- Fifteen a year, three to a machine.
- Holds the foot of a removable acrylic cover to the deck of a benchtop machine. The cover must come off from the front with one tool, and nothing may drop inside when it does.
- The cover's front panel is 3 mm thick and stands on the deck. It has a 5 mm hole 16 mm above the deck.
- The deck is 2 mm aluminium. Measured from the panel's rear face and the panel hole's centre line, it has two 2.8 mm holes, 17 mm back and 9 mm to each side.
- There is 40 mm of free depth behind the panel and 40 mm of height.
- Load: a 50 N pull on the cover, all on one bracket.
- Dry indoor air with occasional drips.

This is a plain angle, laser cut from 2 mm 5052-H32 and bent once with a 2 mm inside radius. The alloy bends well and needs no coating here.

The upright has a 4 mm hole, 16 mm up, for a self-clinching M4 stud. The stud points forward through the panel, so a nut in front releases the cover and no loose part sits behind it.

The foot has two 4.5 mm holes for 3.5 mm tapping screws. The play lets the bracket shift until the stud meets the panel's hole.

Both legs are 25 mm long and the angle is 30 mm wide. A 50 N pull at the stud bends the angle most where the foot leaves the bend, 15 mm below the stud at the middle of the sheet: 50 x 15 / 20 = 37.5 MPa, far below yield.

CAD program (CadQuery, mm):

```python
"""Cover bracket."""

import cadquery as cq

SIDES = (-1, 1)
CLEAR = {3: 3.4, 4: 4.5, 5: 5.5}  # clearance holes, ISO 273 medium
SHEET = 2
BEND_R = 2
STUD_Z = 16
STUD_D = 4
ANGLE_W, ANGLE_H, ANGLE_D, ANGLE_HOLE_X, ANGLE_HOLE_Y = 30, 25, 25, 9, 17  # cover brackets


def make_cover_bracket():
    bracket = (
        cq.Workplane("YZ")
        .polyline([(0, 0), (ANGLE_D, 0), (ANGLE_D, SHEET), (SHEET, SHEET), (SHEET, ANGLE_H), (0, ANGLE_H)])
        .close()
        .extrude(ANGLE_W / 2, both=True)
        .edges(cq.selectors.NearestToPointSelector((0, SHEET, SHEET)))
        .fillet(BEND_R)
        .edges(cq.selectors.NearestToPointSelector((0, 0, 0)))
        .fillet(BEND_R + SHEET)
    )
    # takes an M4 self-clinching stud
    stud_hole = cq.Workplane("XZ").center(0, STUD_Z).circle(STUD_D / 2).extrude(-SHEET)
    foot_holes = (
        cq.Workplane("XY")
        .pushPoints([(side * ANGLE_HOLE_X, ANGLE_HOLE_Y) for side in SIDES])
        .circle(CLEAR[4] / 2)
        .extrude(SHEET)
    )
    return bracket.cut(stud_hole).cut(foot_holes)


result = make_cover_bracket()
```
